The Wi-Fi antenna of a steel-clad robot needs a cover that radio waves pass, on the upper edge of the nose.

From the nose's foremost point on the deck's top (x forward, z up; mm):

- The nose is an arc of R950 about x -950; deck and front wall meet in a sharp edge.
- Nuts M3 under the deck: (-23, 0) and (-33.7, ±140.2); countersunk screws.
- Antenna: 10 x 50 x 1.2, bonded under this piece at x -19, y -62, its top at z 0, in a deck opening 16 x 70.
- The wall in front ends at z -20; a scanner looks out below it, and nothing may hang into its view.
- A safety edge lower down reaches x 12 and must touch obstacles first.
- Feet and boxes will land on it. 300 a year.

Metal would screen the antenna, so this is an ABS moulding. Its section is an angle: a leaf 31 mm deep on the deck, which covers the antenna and takes the screws, and an apron down to z -20, level with the wall's end. It is about 318 mm wide, enough for the outer screws. The leaf lies flat on the deck, which carries a foot.

The leaf is 2.5 mm thick, since the countersink for an M3 screw takes 1.7 of it. The strip stands only 3 mm ahead of the nose, well behind the safety edge.

Both faces of the apron lean out by 1 degree for draft, and the ends lean 4 degrees, where the mould's halves shut on each other. A sharp inside corner would be weak, but a round one would ride on the deck's edge. The corner therefore has R1.25 and is set 0.4 mm back into the walls.

The model, in build123d:

```python
"""Nose strip. A radio window over the antenna; +x points forward."""

from math import cos, radians, sin, tan
from build123d import *

LEFT = -1
RIGHT = 1
SIDES = (LEFT, RIGHT)
CLEAR = {3: 3.4, 4: 4.5, 5: 5.5, 6: 6.6, 8: 9, 10: 11, 12: 13.5}  # ISO 273 medium
SINK = 2.24  # ISO 10642 head, in diameters


def polar(radius, angle):
    return radius * cos(radians(angle)), radius * sin(radians(angle))


HALF_WIDTH = 344
SIDE_END = 373
CORNER_CUT = 81
END_R, END_ANGLE = 950, 15
END_FLAT = (HALF_WIDTH - CORNER_CUT - END_R * sin(radians(END_ANGLE))) / cos(radians(END_ANGLE))
APEX = SIDE_END + CORNER_CUT + END_FLAT * sin(radians(END_ANGLE)) + END_R * (1 - cos(radians(END_ANGLE)))
DECK_TOP = 156
SLOT_TOP = 136
STRIP_ANGLE, STRIP_DEPTH, STRIP_T = 9.6, 31, 2.5
STRIP_END_LEAN = 4  # the mould's halves shut on each other along the strip's ends
STRIP_RELIEF, STRIP_RELIEF_W = 0.4, 4  # lets the strip's round inside corner pass the deck's edge
STRIP_SCREWS = [(END_R - APEX - x, y) for x, y in (polar(END_R - 23, a) for a in (-8.7, 0, 8.7))]


class Cavity(BasePartObject):
    """A round hole from its (radius, z) profile."""

    def __init__(self, profile):
        face = Face(Wire.make_polygon([(r, 0, z) for r, z in profile]))
        super().__init__(part=Solid.revolve(face, 360, Axis.Z), mode=Mode.SUBTRACT)


class SunkHole(Cavity):
    """A clearance hole for an ISO 10642 screw."""

    def __init__(self, d, depth):
        r, head = CLEAR[d] / 2, SINK * d / 2
        super().__init__([(0, 0), (head, 0), (r, r - head), (r, -depth), (0, -depth)])


def profile(points):
    """Half the section of a round piece, as (radius, z)."""
    with BuildSketch(Plane.XZ) as section:
        Polygon(*points, align=None)
    return section.sketch


def strip_section(solid=False):
    """The nose strip's section about the nose's centre, or with solid the core that it lies on too; both faces of its apron lean out by 1 degree."""
    low, lean = SLOT_TOP - DECK_TOP, (DECK_TOP - SLOT_TOP) * tan(radians(1))
    r = END_R + 0.1
    outside = [(r + STRIP_T + lean, low), (r + STRIP_T, STRIP_T - 1), (r + STRIP_T - 1, STRIP_T), (r - STRIP_DEPTH, STRIP_T)]
    corner = (r + STRIP_RELIEF, STRIP_RELIEF)
    relief = [(r - STRIP_RELIEF_W, 0), (r - STRIP_RELIEF_W / 2, STRIP_RELIEF), corner, (r + STRIP_RELIEF + lean, low)]
    inside = [(r - STRIP_DEPTH + low * tan(radians(STRIP_END_LEAN)), low)] if solid else relief
    with BuildSketch(Plane.XZ) as section:
        Polygon(*outside, (r - STRIP_DEPTH, 0), *inside, align=None)
        if not solid:
            fillet(section.vertices().sort_by_distance(corner)[0], STRIP_T / 2)
    return section.sketch.moved(Pos(-END_R, 0, 0))


solid = False

with BuildPart() as strip:
    centre = Axis((-END_R, 0, 0), (0, 0, 1))
    revolve(strip_section(solid).rotate(centre, -STRIP_ANGLE - 1), centre, 2 * STRIP_ANGLE + 2)
    for side in SIDES:
        split(bisect_by=Plane((-END_R, 0, 0), z_dir=(*polar(1, side * (90 + STRIP_ANGLE)), tan(radians(STRIP_END_LEAN)))), keep=Keep.BOTTOM)
    with Locations([(-APEX - x, y, STRIP_T) for x, y in STRIP_SCREWS]):
        SunkHole(3, STRIP_T)

result = strip.part
```
